Shaft of a robot joint's motor; 6 Nm peak, about 2000 rpm. A 16 mm cable tube, which turns slowly with the joint's output, passes through its whole length. Positions run from the rear face of the front bearing, positive toward the brake:
- -47: floor of the joint's output flange, which turns slowly and which the shaft must not touch
- -44 to -43: lip of a 24 mm grease seal
- -42 to -12: gear's wave generator, 25 mm bore, pressed on
- -12 to 0: bearing 6005, 25 mm bore, which takes the gear's thrust
- 10.5 to 51.5: magnet rotor, 32 mm bore, bonded
- 57.5 to 64.5: bearing 6805, 25 mm bore
- 67.4 to 74.5: brake plates and disc spring, bores 22.7 to 22.8 mm; two plates are driven by a flat 10.65 mm from the axis; 800 N spring force
- from 74.5: locking ring, M21 x 0.5, with a recess 0.8 mm deep and 22.6 mm wide that needs a shoulder; the shaft ends by 79.5

Needed: 1000 a year.

The cable tube decides the section: an 18 mm bore leaves 1 mm all round it, and 3.5 mm of wall under the bearings. Torque hardly loads that, at 2.7 N/mm² for 6 Nm. The thinnest place is the thread's relief groove with 1.15 mm, where 800 N pulls with 12 N/mm².

The shaft is turned from 42CrMo4, 125.6 mm long. The seal's track is hardened, then track and journals are ground. The track is 24 mm and the journals 25 mm, so gear and bearing slide over it without scratching it.

A 28.6 mm shoulder stops each bearing at its inner ring only. A 34 mm collar locates the rotor, whose seat is 0.04 mm under size for the adhesive.

The brake's 22.5 mm seat has a flat 0.7 mm deep. The flat lies 10.55 mm from the axis and so just misses the 21 mm thread. The seat's end is the shoulder on which the locking ring is screwed home, so the spring's height needs no adjusting.

CAD program (build123d, mm):

```python
"""Large motor shaft. The rear face of the front bearing lies at z = -34, and the brake toward +Z."""

import math
from dataclasses import dataclass
from build123d import *

PLAY = 0.04
BEARING_GRIP = 0.01  # k5 journals
LEAD_IN = 0.5
BEARINGS = {6700: (10, 15, 4), 6702: (15, 21, 4), 6803: (17, 26, 5), 6805: (25, 37, 7), 6005: (25, 47, 12), 6008: (40, 68, 15)}
CIRCLIPS = {26: (27.2, 1.2, 2.2), 37: (39, 1.5, 3), 47: (49.5, 1.75, 3.25), 68: (71, 1.75, 3.5)}  # retaining rings without lugs, on the groove diameters of DIN 472: groove, thickness, radial wall
JOINT_GAP = 1
BAND_SEAT = 1.5
SHIELD_PILOT = 3
SHIELD_PLATE = 5
SLEEVE_WALL = 4
SPACER, FRICTION_RING, STAR = 1, 1, 2
MAGNET = 1
MAGNET_PILOT = 0.8
ENCODER_CHIP = 0.9
ENCODER_GAP = 0.3
MAGNET_RIM, MAGNET_ROOM = 1, 0.5  # a rim of the locking ring centres the motor's magnet ring, whose bore clears the shaft's thread
STUB_FLAT = 0.7
STUB_STEP = 1.5
STUB_RELIEF = (1.2, 0.35)
STUB_PILOT = 0.8  # the stub reaches into the bore of the free disc spring, which it centres, and enters the locking ring
SEAL_STEP = 1  # the seal's track is this much under the seats that are pressed over it
BOARD = 1.6
BOARD_POST = 14
PLATE_POST = 10
GUARD_PLATE = 1.5
GUIDE_FLANGE = 1.5
GUIDE_END_PLAY = 6.5
GASKET_FITTED = 1.35
CAP_SKIRT = (4.4, 1)


@dataclass(eq=False)
class Joint:
    """One size of joint. Z is its axis, from the output to the cap; the branch leaves along X from the origin."""

    size: str
    d: float
    wall: float
    nose: float  # to the housing's front face
    side: float  # to the branch's shoulder
    band: float
    rim: float  # to the slanted opening
    slant: float
    crown: float
    posts: tuple  # angles of the cap's screws
    post_r: float
    well: tuple  # length and width of a screw's well in the cap
    spigot: float
    cup_d: float
    cup: float
    web: float
    screw: float
    collar_screws: int
    collar_screw_length: float
    gear_size: int
    gear_d: float
    gear_length: float
    gear_circle: float
    gear_screw_length: float
    ring_d: float
    ring_length: float
    ring_circle: float
    ring_screw_length: float
    pitch_d: float
    bulkhead: float
    stator_d: float
    stator_bore: float
    stator_length: float
    end_turn: float
    rotor_seat: float
    front_bearing: int
    rear_bearing: int
    tube_bearing: int
    seal: tuple
    shield_screw: float
    stub: float
    shaft_bore: float
    tube: tuple
    brake_d: float
    spring: tuple  # the brake's disc spring: sheet, free and fitted height
    lock: float  # the locking ring's thickness
    magnet_d: float
    encoder: str  # the chip: iC-MU150 reads poles of 1.5 mm and iC-MU of 1.28, on two tracks 3.6 mm apart
    encoder_r: float  # midway between the tracks, which have 32 and 31 pole pairs
    pin_r: float
    pin_angle: float
    lead_r: float
    cap_posts: tuple  # their lengths
    amps: float  # the motor's lasting current
    leads: int  # to each phase
    gauge: int  # of its leads, AWG
    plugs: tuple  # radius and angle of the motor plug, the branch's bus plug and the shaft's bus plug

    def __post_init__(self):
        self.r = self.d / 2
        self.neck_r = self.r - BAND_SEAT
        self.neck = self.band - JOINT_GAP
        self.screw_z = 1.1 * self.screw + 1.4
        self.key_r = (self.spigot + self.cup_d) / 4
        self.mouth = -self.nose - self.band
        self.face = self.mouth + self.cup + self.web
        self.seat = self.face + self.gear_length
        self.race = self.face + self.ring_length + 0.5
        self.floor = self.seat + self.bulkhead
        self.ledge = self.race + self.gear_screw_length + self.screw + 2
        self.stator_z = self.floor + 1
        self.stator_end = self.stator_z + self.stator_length
        self.rotor_z, self.rotor_end = self.stator_z + self.end_turn, self.stator_end - self.end_turn
        self.sleeve_r = self.stator_d / 2 + SLEEVE_WALL
        self.sleeve_end = self.stator_end + 1.5 + SHIELD_PILOT
        self.shield_top = self.sleeve_end + SHIELD_PLATE
        self.disc_r = self.post_r + 3.75
        self.journal, self.front_d, self.front_w = BEARINGS[self.front_bearing]
        _, self.rear_d, self.rear_w = BEARINGS[self.rear_bearing]
        self.abutment, self.track = self.journal + 0.3 * (self.rear_d - self.journal), self.journal - SEAL_STEP
        self.tube_journal, self.steady_d, self.steady_w = BEARINGS[self.tube_bearing]
        self.front_z = self.seat + 1 - self.front_w
        self.groove_d, self.clip, _ = CIRCLIPS[self.front_d]
        self.hub_r, self.hub_z = self.front_d / 2 + 4, self.front_z - self.clip - 2
        self.rear_z = self.shield_top - 2 - self.rear_w
        self.board_z = self.shield_top + BOARD_POST
        self.magnet_z = self.board_z - ENCODER_CHIP - ENCODER_GAP - MAGNET
        self.lock_z, self.lock_thread = self.magnet_z - self.lock, round(self.stub - STUB_STEP)
        self.spring_z, self.stub_end = self.lock_z - self.spring[2], self.lock_z + STUB_PILOT
        self.star_z = self.spring_z - SPACER - FRICTION_RING - STAR
        self.stack_z = self.star_z - FRICTION_RING - SPACER
        self.shaft_end = self.magnet_z + MAGNET_PILOT
        self.magnet_bore, self.lock_r = self.lock_thread + MAGNET_ROOM, self.magnet_d / 2 + MAGNET_RIM
        self.board_top = self.board_z + BOARD
        self.plate_z = self.board_top + PLATE_POST
        self.encoder_z = self.board_top + ENCODER_CHIP + ENCODER_GAP + MAGNET
        self.tube_end = self.plate_z - GUIDE_FLANGE + self.steady_w
        self.grommet_z = self.tube_end + GUIDE_END_PLAY
        self.wire_way = 12 + 4 * self.leads
        self.tie = self.disc_r - 5, -self.wire_way / 2 - 3
        self.bridge = Rot(0, 0, self.plugs[0][1]) * Pos(self.plugs[0][0], 0, self.shield_top)
        self.wells = [(a, self.plate_z + GUARD_PLATE + length) for a, length in zip(self.posts, self.cap_posts)]
        self.cap_z = self.rim + GASKET_FITTED / math.cos(math.radians(self.slant))
        self.hem_z = self.cap_z - sum(CAP_SKIRT) / 2
        self.hem_slant = math.degrees(math.atan(math.tan(math.radians(self.slant)) + (CAP_SKIRT[0] - CAP_SKIRT[1]) / self.d))
        self.opening = Pos(0, 0, self.rim) * Rot(0, -self.slant, 0)
        self.collar = Pos(self.side, 0, 0) * Rot(0, 90, 0)


LARGE = Joint(
    "Large", d=149.8, wall=5, nose=83, side=79, band=14, rim=60, slant=15, crown=90, posts=(30, 90, 150, 210, 270, 330), post_r=63, well=(22, 8.6),
    spigot=138, cup_d=114, cup=10, web=10, screw=5, collar_screws=10, collar_screw_length=16,
    gear_size=32, gear_d=142, gear_length=42, gear_circle=132, gear_screw_length=40,
    ring_d=110, ring_length=14, ring_circle=100, ring_screw_length=30, pitch_d=81,
    bulkhead=5, stator_d=96, stator_bore=54, stator_length=52, end_turn=5.5, rotor_seat=32,
    front_bearing=6005, rear_bearing=6805, tube_bearing=6702, seal=(32, 4), shield_screw=4, stub=22.5, shaft_bore=18, tube=(16, 13),
    brake_d=40, spring=(0.9, 2.15, 1.15), lock=3.75, magnet_d=34, encoder="iC-MU150", encoder_r=13.5, pin_r=32, pin_angle=240, lead_r=41, cap_posts=(22, 15, 12, 12, 15, 22), amps=16, leads=2, gauge=16, plugs=((47, 60), (50, -60), (50, 120)))
STANDING = (Align.CENTER, Align.CENTER, Align.MIN)


def path(corners):
    """A closed outline as (x, y, radius of the arc that ends there, positive to the left).
    A corner's third number is a chamfer, or a radius if it is negative."""
    points = []
    for before, corner, after in zip(corners[-1:] + corners[:-1], corners, corners[1:] + corners[:1]):
        here, size = Vector(*corner[:2]), corner[2] if len(corner) > 2 else 0
        if not size:
            points.append((here.X, here.Y, 0))
            continue
        back, on = ((Vector(*other[:2]) - here).normalized() for other in (before, after))
        leg = size if size > 0 else -size / math.tan(math.radians(back.get_angle(on)) / 2)
        first, last = here + back * leg, here + on * leg
        points += [(first.X, first.Y, 0), (last.X, last.Y, math.copysign(size, on.cross(back).Z) if size < 0 else 0)]
    return points


def outline(corners, plane=Plane.XY):
    points = path(corners)
    with BuildSketch(plane) as sketch:
        with BuildLine():
            for start, end in zip(points[-1:] + points[:-1], points):
                if end[2]:
                    RadiusArc(start[:2], end[:2], -end[2])
                elif math.dist(start[:2], end[:2]) > 1e-6:
                    Line(start[:2], end[:2])
        make_face()
    return sketch.sketch


def half(profile, frame=Location()):
    """The half section (radius, z) of a round piece."""
    return frame * outline(profile, Plane.XZ)


def annulus(bore, outside, z0, z1, edge=0):
    return [(bore / 2, z0, edge if bore else 0), (outside / 2, z0, edge), (outside / 2, z1, edge), (bore / 2, z1, edge if bore else 0)]


def motor_shaft_profile(j, stock=0):
    """From the seal's track to the thread of the locking ring, which is screwed home on the shoulder of the brake's seat."""
    journal, track, abutment, seat, stub, thread_r = (j.journal + BEARING_GRIP) / 2 + stock, j.track / 2 + stock, j.abutment / 2, (j.rotor_seat - PLAY) / 2, j.stub / 2, j.lock_thread / 2
    tip = j.face - j.seal[1] + 0.5
    return [(j.shaft_bore / 2, tip, 0.3), (track, tip, LEAD_IN), (track, j.face + 0.5), (journal, j.face + 1), (journal, j.seat + 1), (abutment, j.seat + 1), (abutment, j.rotor_z - 2), (seat + 1, j.rotor_z - 2),
            (seat + 1, j.rotor_z), (seat, j.rotor_z), (seat, j.rotor_end + 1, LEAD_IN), (abutment, j.rotor_end + 1), (abutment, j.rear_z), (journal, j.rear_z),
            (journal, j.stack_z, 0.3), (stub, j.stack_z), (stub, j.stub_end, 0.2), (thread_r, j.stub_end), (thread_r, j.shaft_end, 0.4), (j.shaft_bore / 2, j.shaft_end, 0.3)]


j = LARGE

with BuildPart() as shaft:
    revolve(half(motor_shaft_profile(j)), Axis.Z)
    revolve(half(annulus(j.lock_thread - 2 * STUB_RELIEF[1], j.stub + 1, j.stub_end, j.stub_end + STUB_RELIEF[0])), Axis.Z, mode=Mode.SUBTRACT)
    with Locations((j.stub - STUB_FLAT, 0, j.stack_z)):
        Box(j.stub, j.stub, j.shaft_end - j.stack_z, align=STANDING, mode=Mode.SUBTRACT)

result = shaft.part
```
